Please cover the place where a servo motor's power lead enters, and hold the lead. 50,000 a year; IP55, 200 V, 100 °C.

Datum is the rear edge of the frame's flat top, on the centre line. Three phase wires drop through a notch 8.6 mm wide, centred at x = -3.1, reaching 5.2 mm forward. An earth screw stands at x = 6.1, 5.2 forward, 4 mm high; its lug reaches 4.7 high, between x = 0.4 and 3 and from 6.8 to 3.6 forward. Two M2.5 x 10 screws enter the metal at x ±8, 2.2 behind the edge, with threads 5.15 deep. Another fitting begins 5.2 behind.

The 7 mm lead comes from the front, 5.05 above the metal. A hexagonal ring, 9 across flats, corner up, 3 long, is crimped on it from 11.8 to 8.8 forward. It must take pull, push and twist. A rubber grommet lies ahead, from 15.6 to 13 forward, round on top with sides leaning 4 degrees. It is 9.6 wide, 10.4 in its rear 1.6 mm, and needs 0.3 squeeze. Silicone seals the rim.

Lead and hood have to act as one, so the hood contains a cage for the crimped ring. A rib before it and one behind take pull and push, and a cheek on each upright flat takes twist. The rear rib stops short of the metal to pass over the earth screw.

The ring sets the height. Its rounded corner stands 5 mm above the lead's centre, and 0.1 mm of room and 1.5 mm of wall bring the hood to 11 mm. In plan it is 22 x 20.5 mm, long enough to cover grommet, notch and screws.

The arch is 9 mm wide, then 9.8, which squeezes the grommet by 0.3 mm. Its 4 degree sides also let the two mould halves shut there without rubbing.

Two feet, 0.7 mm high, stand under the screws. They take the clamping force and keep about 0.65 mm for the silicone. Flame-retardant PBT-GF30 is moulded with the parting on the rim, and needs no further insulation inside.

The part in FreeCAD (millimetres):

```python
"""Power hood.

The origin is on the centre line at the front of the rim, 15.8 forward of the frame's rear edge and 0.65 above the metal; y runs rearward and z up.
"""

import math
import FreeCAD as App
import Part
from FreeCAD import Vector

M25_CLEAR = 2.9
HOOD_W = 22
HOOD_L = 20.5
HOOD_H = 11
HOOD_WALL = 1.6
HOOD_BEVEL, HOOD_ROOF_L, HOOD_SLOPE_L, HOOD_TAIL_H = (4, 2.2), 13, 3.5, 8.4
HOOD_SCREW_X = 8
HOOD_SCREW_Y = 18
HOOD_SEAT = 5.2
HOOD_RECESS_D = 5.8
HOOD_FOOT_D, HOOD_FOOT_H = 4.8, 0.7
GROMMET_D, GROMMET_Z, GROMMET_L = 9, 4.4, 2.8
ARCH_DRAFT = 4  # the sides of the grommet's arch lean so far that the mould's halves can shut along them
GROMMET_STEP_Y = 1.2
GROMMET_STEP_D = 9.8
CAGE_W, CAGE_RIB, CAGE_SLOT, PULL_RING_PLAY = 12.6, 1.2, 7.3, 0.2  # the hood's pocket for the pull ring
PULL_RING_FLATS = 9
PULL_RING_L = 3
PULL_RING_Y = GROMMET_L + CAGE_RIB


def turned(point, degrees):
    """A point of the plane, turned about the origin."""
    c, s = math.cos(math.radians(degrees)), math.sin(math.radians(degrees))
    return point[0] * c - point[1] * s, point[0] * s + point[1] * c


def outline(corners, placement=App.Placement()):
    """A face from its corners (x, y), or (x, y, radius) where they are rounded."""
    points = [Vector(c[0], c[1], 0) for c in corners]
    runs = [rounded_corner(points[k - 1], points[k], points[(k + 1) % len(points)], c[2]) if len(c) == 3 else [points[k]] for k, c in enumerate(corners)]
    edges = []
    for run, following in zip(runs, runs[1:] + runs[:1]):
        if len(run) == 3:
            edges.append(Part.Arc(*run).toShape())
        if (following[0] - run[-1]).Length > 1e-6:
            edges.append(Part.makeLine(run[-1], following[0]))
    face = Part.Face(Part.Wire(edges))
    face.Placement = placement
    return face


def rounded_corner(before, corner, after, radius):
    """Start, middle and end of the arc that rounds a corner."""
    back, ahead = (before - corner).normalize(), (after - corner).normalize()
    half = math.acos(back.dot(ahead)) / 2
    reach, rise = radius / math.tan(half), radius / math.sin(half) - radius
    return [corner + back * reach, corner + (back + ahead).normalize() * rise, corner + ahead * reach]


def mirrored(corners):
    """Corners of the +x side, followed by those of the -x side."""
    return [*corners, *[(-c[0], *c[1:]) for c in reversed(corners)]]


def slope(height, degrees):
    return height * math.tan(math.radians(degrees))


def drafted(x, y, z, width, length, height, radius, degrees):
    """A block with rounded corners, from its low corner; its sides lean inwards as they rise."""
    wires = []
    for rise in (0, height):
        lean = slope(rise, degrees)
        left, right = x + lean, x + width - lean
        front, rear = y + lean, y + length - lean
        r = radius - lean
        face = outline([(left, front, r), (right, front, r), (right, rear, r), (left, rear, r)])
        wires.append(face.OuterWire.translated(Vector(0, 0, z + rise)))
    return Part.makeLoft(wires, True, True)


HOOD_SCREWS = [(side * HOOD_SCREW_X, HOOD_SCREW_Y) for side in (1, -1)]


def hood_form(wall):
    """The hood's outside, or with a wall its room."""
    half, top, tail = HOOD_W / 2 - wall, HOOD_H - wall, HOOD_TAIL_H - wall
    across, down = HOOD_BEVEL
    shift = wall / 4
    form = drafted(-half, wall, 0, 2 * half, HOOD_L - 2 * wall, top, 1, 1.5)
    section = outline(mirrored([(half + 1, 0), (half + 1, top - down * (across + 1.2) / across + 2 * shift), (HOOD_W / 2 - across - 0.2 - shift, top, 0.6)]),
                      App.Placement(Vector(0, 0, 0), App.Rotation(Vector(1, 0, 0), 90)))
    form = form.common(section.extrude(Vector(0, HOOD_L, 0)))
    above = outline([(HOOD_ROOF_L - shift, top), (HOOD_ROOF_L + HOOD_SLOPE_L - shift, tail), (HOOD_L, tail), (HOOD_L, top)],
                    App.Placement(Vector(-HOOD_W, 0, 0), App.Rotation(Vector(1, 1, 1), 120)))
    return form.cut(above.extrude(Vector(2 * HOOD_W, 0, 0))).removeSplitter()


def hood_recesses(z, grown):
    r = HOOD_RECESS_D / 2 + grown
    x, y = HOOD_SCREW_X - r, HOOD_SCREW_Y - r
    return [drafted(min(side * x, side * HOOD_W), y, z, HOOD_W - x, 2 * HOOD_L - y, HOOD_H, r, -1.5) for side in (1, -1)]


def hood_room():
    """The hood's inside. A cage behind the front wall shuts the pull ring in: a rib before it, a rib behind it, and a cheek on each flat."""
    ring_end = PULL_RING_Y + PULL_RING_L
    room = hood_form(HOOD_WALL)
    for boss in hood_recesses(0, HOOD_WALL - 0.2):
        room = room.cut(boss)
    for z, end in ((0, ring_end), (GROMMET_Z - 0.4, ring_end + CAGE_RIB)):  # the rear rib ends above the earth screw
        width = CAGE_W + 2 * slope(z, 1)
        room = room.cut(drafted(-width / 2, 0, z, width, end, HOOD_H, 0.5, -1)).removeSplitter()
    x, y = (PULL_RING_FLATS + 1.5 * PULL_RING_PLAY) / 2, (PULL_RING_L + 2 * PULL_RING_PLAY) / 2
    height = HOOD_H - HOOD_WALL + 0.1
    lean = slope(height, 1)
    pocket = Part.makeWedge(-x, 0, -y, -y + lean, -x + lean, x, height, y, y - lean, x - lean)
    pocket = pocket.rotated(Vector(0, 0, 0), Vector(1, 0, 0), 90).translated(Vector(0, PULL_RING_Y + PULL_RING_L / 2, 0))
    room = room.fuse(pocket).removeSplitter()
    room = room.fuse(arch(CAGE_SLOT, GROMMET_STEP_Y).extrude(Vector(0, ring_end + 2 * CAGE_RIB - GROMMET_STEP_Y, 0))).removeSplitter()
    room = room.fuse(arch(GROMMET_STEP_D, GROMMET_STEP_Y).extrude(Vector(0, GROMMET_L - GROMMET_STEP_Y, 0)))
    return room.removeSplitter()


def arch(width, y, foot=0.0):
    """The grommet's section: round above the lead, with tangent sides that spread to its foot."""
    r = width / 2
    x, rise = turned((r, 0), ARCH_DRAFT)
    z = GROMMET_Z + rise
    toe = x + slope(z - foot, ARCH_DRAFT)
    points = [Vector(x, y, z), Vector(toe, y, foot), Vector(-toe, y, foot), Vector(-x, y, z)]
    edges = [Part.makeLine(a, b) for a, b in zip(points, points[1:])]
    edges.append(Part.Arc(points[-1], Vector(0, y, GROMMET_Z + r), points[0]).toShape())
    return Part.Face(Part.Wire(edges))


hood = hood_form(0)
for recess in hood_recesses(HOOD_SEAT, 0):
    hood = hood.cut(recess)
hood = hood.cut(hood_room())
hood = hood.cut(arch(GROMMET_D, 0).extrude(Vector(0, GROMMET_L, 0))).removeSplitter()
for x, y in HOOD_SCREWS:
    # feet: the screws clamp these, not the sealant
    hood = hood.fuse(Part.makeCone(HOOD_FOOT_D / 2, HOOD_FOOT_D / 2 - slope(HOOD_FOOT_H, 3), HOOD_FOOT_H, Vector(x, y, 0), Vector(0, 0, -1)))
for x, y in HOOD_SCREWS:
    hood = hood.cut(Part.makeCylinder(M25_CLEAR / 2, HOOD_H + 1, Vector(x, y, -1)))

result = hood.removeSplitter()
Part.show(result)
```
